Four small sliding pieces link a gripper's steel yoke to its aluminium crank arms, 1,600 a year. Each turns in an 8 mm bore of the yoke while it slides along a 6 mm slot in an arm that swings through 44°.

Measured outward from the gripper's middle plane, the arm lies from 8 to 12 mm, the yoke's cheek from 12.3 to 18.2 mm, and a removable cover at 18.5 mm. The piece goes in from outside once yoke and arms are in place, and a technician must be able to pull it out again. At full grip it passes on about 140 N before friction; with the motor at its limit it can see 260 N. Grease is renewed twice a year.

A round pin in the slot would touch along a line only. This shoe has a round journal for the yoke and two flats for the slot, so both contacts are surfaces.

The journal is 7.97 mm in diameter and 6.2 mm long. The flats are 5.97 mm apart and 4.1 mm long. Contact on a flat is about 5.3 x 3.7 mm, so 140 N gives 7 MPa. 260 N comes with the fingers shut, where the slot's rounded mouth leaves 4.7 mm of the flat bearing: about 15 MPa. The journal has more to bear. The arm pushes 5 mm inward of the middle of its 5.6 mm seat in the yoke and tips it: once bedded in, the seat's inner edge sees 140 / (7.97 x 5.6) x (1 + 6 x 5 / 5.6) = 20 MPa, and 37 MPa at 260 N. Phosphor bronze takes about 40 MPa at this slow swing against greased steel and aluminium, so it holds, with little to spare at the motor's limit.

The step between journal and flats faces the arm with 0.1 mm of play, and the outer end stops 0.2 mm short of the cover. The shoe is thus trapped without any fastener. An M3 thread through its middle takes a screw to draw it out.

It is turned from bar, then both flats are milled from one zero to keep them central.

The part in FreeCAD (millimetres):

```python
"""Shoe. It goes in from outside, lies between crank arm and face cover, and is drawn by its M3 thread.

Its origin lies in the step between journal and flats, 12.1 mm from the gripper's middle plane; z points outward.
"""

import FreeCAD as App
import Part
from FreeCAD import Vector

LEAD_IN = 0.3
ARM_SLOT_W = 6
SHOE_D, SHOE_PLAY, SHOE_L, SHOE_REACH = 8, 0.03, 6.2, 4.1  # its journal turns in the yoke, its flats slide in the arm's slot at 7 MPa


def outline(corners, x=0):
    """A polygon with corners (y, z) in the plane at x."""
    points = [Vector(x, y, z) for y, z in corners]
    return Part.Face(Part.makePolygon(points + points[:1]))


def extrude_x(corners, x0, x1):
    return outline(corners, x0).extrude(Vector(x1 - x0, 0, 0))


def turn(profile):
    """Revolves a profile of (diameter, z) about the z axis."""
    return outline([(d / 2, z) for d, z in profile]).revolve(Vector(0, 0, 0), Vector(0, 0, 1), 360)


def through(d, z0, z1):
    """A hole from z0 up to z1 with a lead-in at both ends."""
    wide = d + 2 * LEAD_IN
    return turn([(0, z0), (wide, z0), (d, z0 + LEAD_IN), (d, z1 - LEAD_IN), (wide, z1), (0, z1)])


d, flat = SHOE_D - SHOE_PLAY, (ARM_SLOT_W - SHOE_PLAY) / 2
shoe = turn([(0, -SHOE_REACH), (d - 2 * LEAD_IN, -SHOE_REACH), (d, LEAD_IN - SHOE_REACH), (d, SHOE_L - LEAD_IN), (d - 2 * LEAD_IN, SHOE_L), (0, SHOE_L)])
for side in (1, -1):
    shoe = shoe.cut(extrude_x([(side * flat, 0), (side * d, 0), (side * d, -SHOE_REACH), (side * (flat - LEAD_IN), -SHOE_REACH), (side * flat, LEAD_IN - SHOE_REACH)], -d, d))
shoe = shoe.cut(through(3, -SHOE_REACH, SHOE_L))

result = shoe.removeSplitter()
Part.show(result)
```
